- **Job:** one of six legs of a small vibrating beetle that runs on bristles. The leg hangs clear of the table and props the beetle if it tips sideways.
- **Datum:** the top of the body's deck is y = 0, y points up and x outward. The table is at y = −16.5 mm.
- **Slot in the deck:** x from −0.25 to 2.6 mm, z from 0 to 1.25 mm, 3 mm deep and open below. The walls at x = 2.6 and z = 0 set the leg's place.
- **Deck:** it reaches out to x = 4.8 mm at most.
- **Tipping:** the beetle tips about a line at x = −3.4 mm on the table, and must be caught within 40°.
- **Room:** up to x = 18 mm outward; above the deck, z from 0 to 1.25 mm.
- **Load:** 1 N at the tip from any side, without a lasting bend. Steady shaking at up to 150 Hz must not loosen it.
- **Fitting:** by a pupil's thumb, at most 40 N, without glue or tools.
- **Surroundings:** dry classroom.
- **Quantity:** 2,400 a year.

The slot fixes a thin strip, so I make the leg 1 mm thick and print it flat in PETG. The beads then run from tenon to foot and no layer joint crosses the bend.

The thigh passes 0.9 mm above the deck, and the shin drops beyond the deck's edge. The foot reaches x = 14.9 mm and stays about 11 mm above the table, so it touches at a lean of about 33°.

A sideways push is the worst load. The thigh is 2.2 mm deep: 1 N × 11.7 mm / (2.2 × 1²/6 mm³) = 32 MPa. Twist brings that to about 38 MPa, against some 45 for PETG.

The tenon is 2.6 × 1 × 3 mm, and a shoulder stops it on the deck. One rib on its face and one on its inner edge stand 0.4 mm high in gaps of 0.25 mm. Each crushes by 0.15 mm and forces the tenon against the two locating walls. Ramps lead the ribs in. I estimate 28 N to press it home, still to be tested.

CAD program (build123d, mm):

```python
"""Leg. A flat strip with a solid tenon, pressed in up to the hip's shoulder; two crush ribs force it into one corner of its slot."""

from build123d import *

LEAD_IN = 0.3
HIP_W = 3.2
LEG_T = 1.0
TENON_W = 2.6
TENON_L = 3.0  # and the depth of its socket
SLOT_PLAY = 0.25  # on the sides that the crush ribs press on
CRUSH = 0.15  # by which each rib is too high for the slot
CRUSH_RIB = (0.6, 0.2, 0.3, 1.8)  # width at foot and crest; start of the crest under the deck, and its length
LEG_OUTLINE = [  # from the hip over knee and foot and back: outward, up from the deck, corner radius
    (0, 0, 0), (0, 2.4, 1.2), (4.0, 3.3, 8), (7.2, 3.2, 2.5), (10.8, -1.7, 1.5), (14.0, -2.1, 1.5),
    (15.2, -4.5, 1.2), (13.2, -5.8, 1.1), (12.3, -4.2, 0.6), (9.9, -3.9, 2), (6.5, 1.0, 2), (HIP_W, 0.9, 0.6), (HIP_W, 0, 0),
]


def rounded_outline(corners):
    """A face through corners (u, v, radius)."""
    with BuildSketch() as outline:
        Polygon(*(c[:2] for c in corners), align=None)
        for u, v, radius in corners:
            if radius:
                fillet(outline.vertices().sort_by_distance((u, v, 0))[0], radius)
    return outline.sketch


foot, crest, start, length = CRUSH_RIB
high, end = SLOT_PLAY + CRUSH, LEAD_IN - TENON_L
tenon = [(TENON_W, 0, 0), (TENON_W, end, 0), (TENON_W - LEAD_IN, -TENON_L, 0), (LEAD_IN, -TENON_L, 0), (0, end, 0)]
with BuildPart() as leg:
    extrude(rounded_outline(LEG_OUTLINE + tenon), LEG_T, dir=(0, 0, 1))
    # One rib on the tenon's face and one on its inner edge, each with a ramp that leads in
    for seat in (Plane((TENON_W / 2, 0, LEG_T)), Plane((0, 0, LEG_T / 2), x_dir=(0, 0, 1), z_dir=(-1, 0, 0))):
        with BuildSketch(seat):
            Rectangle(foot, -end, align=(Align.CENTER, Align.MAX))
        with BuildSketch(seat.offset(high)), Locations((0, -start)):
            Rectangle(crest, length, align=(Align.CENTER, Align.MAX))
        loft()

result = leg.part
```
